This part hangs a 17.5 kg servo motor, 290 mm long, from a rotary table's oil chamber and lets it move 8 mm up or down to tension the worm's belt; we need 12 a year. From the motor's axis and the chamber wall's outer face, the motor's flange lies level with that face (110 mm spigot, four M8 on a 145 mm circle, at 45 degrees to the upright), the wall ends 109 mm up and has M10 threads 102 mm either side at 139 and 199 mm, the belt guard's M5 screws sit 80 mm either side at those heights, and M8 jacks press down 102 mm either side, 10 mm off the wall, from blocks 236 mm up. A 180 mm flange, 114 mm across upright flats, centred 214 mm up and 3 mm rearward, swings 10 degrees on the wall, and the belt pulls up 980 N, 53 mm outside it.

The motor hangs below the wall and the worm's flange sits between the fixing threads, so the plate is a fork: a body for the motor and two arms up the wall. The gap between the arms is 146 mm. Swung fully, the flange reaches 71 mm from the middle, which leaves about 2 mm. The fork's floor is 10 mm under the flange, so 2 mm remain with the motor at its highest.

Four upright slots, 11 x 27 mm, give the 16 mm of travel on M10 screws. The arms end 12 mm below the jack blocks, so they don't touch at the top of the travel.

Belt and motor both tip the plate the same way: 980 × 0.053 + 172 × 0.145 = 77 N m. Beside the lower slots and guard threads, 62 mm of the 15 mm plate is left, which gives 33 MPa. The thickness also seats the whole jack screw, which covers 6 to 14 mm from the wall.

S235 plate is laser-cut with its slots, then tapped, and the motor's seat is milled.

CAD program (CadQuery, mm):

```python
"""Motor plate, about the motor's axis: y points down, z away from the wall. Values named _Z are heights above the table's feet."""

import cadquery as cq

AXIS_Z = 660
MODULE = 5
TEETH = 90
WHEEL_D = MODULE * TEETH
WORM_D = 60
CENTRES = (WHEEL_D + WORM_D) / 2
WORM_Z = AXIS_Z - CENTRES
BELT_CENTRES = 213.8
MOTOR_Z = WORM_Z - BELT_CENTRES
MOTOR_SPIGOT = 110
MOTOR_BOLTS = (145, 4, 45)
MOTOR_PLATE_W, MOTOR_PLATE_T, MOTOR_PLATE_Z, FORK_Z, FORK_HALF, TAKE_UP = 240, 15, (111, 415), 305, 73, 16
HANGER_HALF = 102
GUARD_W = 140
GUARD_TAB_Z = 360
CLEAR = {3: 3.6, 5: 5.5, 6: 6.6, 8: 9, 10: 11, 12: 13, 16: 17.5, 20: 22}

MOTOR_PLATE_SIDE = [
    (MOTOR_PLATE_W / 2, MOTOR_Z - MOTOR_PLATE_Z[0]),
    (MOTOR_PLATE_W / 2, MOTOR_Z - MOTOR_PLATE_Z[1]),
    (FORK_HALF, MOTOR_Z - MOTOR_PLATE_Z[1]),
    (FORK_HALF, MOTOR_Z - FORK_Z),
]
MOTOR_PLATE_OUTLINE = MOTOR_PLATE_SIDE + [(-x, y) for x, y in reversed(MOTOR_PLATE_SIDE)]
HANGER_SLOTS = [(side * HANGER_HALF, MOTOR_Z - z) for side in (-1, 1) for z in (330, 390)]
GUARD_THREADS = [
    (side * (GUARD_W / 2 + 10), MOTOR_Z - GUARD_TAB_Z - dz) for side in (-1, 1) for dz in (-30, 30)
]

bolt_circle, bolt_count, bolt_start = MOTOR_BOLTS

# the forked plate, its corners rounded
piece = (
    cq.Workplane("XY")
    .polyline(MOTOR_PLATE_OUTLINE)
    .close()
    .extrude(MOTOR_PLATE_T)
    .edges("|Z")
    .filter(lambda e: abs(e.Center().y - (MOTOR_Z - FORK_Z)) < 1)
    .fillet(12)
    .edges("|Z and >Y")
    .fillet(15)
    .edges("|Z and <Y")
    .fillet(8)
)

piece = (
    piece.faces(">Z")
    .workplane(origin=(0, 0, 0))
    .hole(MOTOR_SPIGOT)  # takes the motor's spigot
    .polarArray(bolt_circle / 2, bolt_start, 360, bolt_count)
    .hole(8)
    .pushPoints(GUARD_THREADS)
    .hole(5)
    .pushPoints(HANGER_SLOTS)
    .slot2D(TAKE_UP + CLEAR[10], CLEAR[10], 90)
    .cutThruAll()
)

result = piece
```
